An infrared distance sensor sits behind a window. Light reflected inside the window would blind its receiver, so something must separate the two optical paths. Each pool cleaner has four such sensors, which makes 120,000 pieces a year.

Datum: the circuit board's face is z = 0, the sensor's middle x = y = 0.

- The window's inner face is at z = 1.9, give or take the build-up of a bond line.
- Emitter and receiver lie at x = -1.7 and +1.7, and both need a clear way out.
- Keep 5.2 × 3.2 mm free round the sensor, 1.0 mm high.
- Side walls stand at x = ±9.2 and at y = -4.6 and +2.8.
- No light may pass between the two paths, under the window or round the sensor.
- Dry, potted from behind; no load except its own fit.

The gap to the window varies with the bond line, so a rigid part would either leave a slit or press on the board. Black silicone takes up the difference. It is pressed in a mould, whose core forms the sensor's pocket.

The block measures 7.6 × 5 mm and is 2.1 mm high in a 1.9 mm gap. That squeezes it by 0.2 mm, about a tenth, and closes it against the window. A pocket of 5.3 × 3.3 × 1.1 mm goes over the sensor. The 1 mm roof above it has two holes, 1.7 mm across and 3.4 mm apart, so 1.7 mm of black rubber stands between the two beams.

The pocket runs over the sensor from one hole to the other, so the roof must close on the sensor too. The window pushes the roof's underside down from 1.1 toward 1.9 - 1.0 = 0.9 mm, which presses it by 0.1 mm onto a sensor 1.0 mm high. A bond line that adds more than 0.1 mm to the gap would open a slit there, while the block still touched the window. Pressed rubber varies by about 0.1 mm itself, so as drawn the roof does not surely close on the sensor. The pocket must be 1.0 mm deep instead of 1.1: the sensor keeps its room, and the roof, then 1.1 mm thick, is pressed onto it by 1.1 - 0.9 = 0.2 mm. The board is also held down on its ledge until the adhesive has set, with a bond line of 0.05 mm at most, which leaves 0.2 - 0.1 - 0.05 = 0.05 mm of squeeze at worst.

The roof closes only where it lies on the sensor. The holes reach 1.7 + 0.85 = 2.55 mm from the middle, so on a sensor shorter than 5.1 mm they open into the gap round it, and light can pass there. The sensor's length has still to be checked; if it is shorter, the holes must be narrowed until they end on its top, yet leave both beams clear.

The sides are drafted by 2° and stay clear of the walls, so the rubber has room to bulge.

The model, in CadQuery:

```python
"""Sensor baffle. Covers the sensor and presses on the window, so that no light passes from emitter to receiver inside; z = 0 lies on the board."""

import cadquery as cq

EYE_PORTS = 1.7

outline = cq.Sketch().rect(7.6, 5).vertices().fillet(1)
pocket = cq.Workplane("XY").rect(5.3, 3.3).extrude(1.1, taper=2)

baffle = (
    cq.Workplane("XY")
    .placeSketch(outline)
    .extrude(2.1, taper=2)
    .cut(pocket)
    .faces(">Z")
    .workplane(origin=(0, 0, 2.1))
    .pushPoints([(-EYE_PORTS, 0), (EYE_PORTS, 0)])
    .hole(1.7)
)

result = baffle
```
